An electromagnet brake has a ring groove in its iron body, 76 mm inside, 94 mm outside and 18 mm deep, open toward a moving plate that touches the iron's face. A notch 10 mm wide, as deep as the groove, runs from it out through the body's rim and lets out the coil's two leads. Design what carries and insulates its coil there: 1,820 turns of 0.19 mm enamelled wire at 90 V and 27 W, wound first, then dropped in and potted. Nothing may stand above the iron's face, and 20,000 are made a year.

Wire space is scarce: 1,820 turns at about 0.21 mm over the enamel, laid square, take 80 mm². The walls are therefore near 1.2 mm, which leaves a winding space 6.8 mm deep and 14.6 high, about 100 mm².

Glass-filled PBT insulates, stands the coil's heat and flows into walls this thin. Two slides form the winding space. The cheeks thin from 1.35 mm at the barrel to 1.05 at the rim, so the slides draw freely; the bore widens by 0.25 mm a side for the same reason. Corners of 0.6 inside and 1.8 outside keep the wall even round the bend.

In the groove it has 0.2 mm of play at the inner wall and 0.6 at the outer, where the potting runs in. At 17.3 mm high it stays 0.7 below the iron's face.

The part in build123d (millimetres):

```python
"""Coil bobbin. Its cheeks run into the barrel in an even, rounded wall."""

from build123d import *

GROOVE_ID = 76
GROOVE_OD = 94
GROOVE_DEPTH = 18
BOBBIN_WALL, BOBBIN_H, BOBBIN_PLAY = 1.2, GROOVE_DEPTH - 0.7, 0.2
BOBBIN_ROOT_R = BOBBIN_WALL / 2
BOBBIN_MOUTH_R = BOBBIN_ROOT_R + BOBBIN_WALL


def outline(points, plane=Plane.XY):
    """A sketch through corners (x, y) or (x, y, corner radius)."""
    twice_area = sum(a[0] * b[1] - b[0] * a[1] for a, b in zip(points, points[1:] + points[:1]))
    points = points if twice_area > 0 else points[::-1]
    with BuildSketch(plane) as sketch:
        Polygon(*[p[:2] for p in points], align=None)
        for radius in {p[2] for p in points if len(p) > 2}:
            corners = [Vector(*p[:2]) for p in points if p[2:] == (radius,)]
            fillet([v for v in sketch.vertices() if any((Vector(v) - c).length < 1e-6 for c in corners)], radius)
    return sketch.sketch


def section(points):
    """The half section of a round piece, through corners (r, z) or (r, z, corner radius)."""
    return outline(points, Plane.XZ)


BOBBIN_IN, BOBBIN_OUT = GROOVE_ID / 2 + BOBBIN_PLAY, GROOVE_OD / 2 - 3 * BOBBIN_PLAY
COIL_FOOT = BOBBIN_WALL + 0.15
COIL_IN = BOBBIN_IN + COIL_FOOT

w, h = BOBBIN_WALL, BOBBIN_H
with BuildPart() as bobbin:
    revolve(section([(BOBBIN_IN, 0, BOBBIN_MOUTH_R), (BOBBIN_OUT, 0), (BOBBIN_OUT, w - 0.15), (COIL_IN, COIL_FOOT, BOBBIN_ROOT_R),
                     (COIL_IN, h - COIL_FOOT, BOBBIN_ROOT_R), (BOBBIN_OUT, h - w + 0.15), (BOBBIN_OUT, h), (BOBBIN_IN + 0.25, h, BOBBIN_MOUTH_R)]), Axis.Z)

result = bobbin.part
```
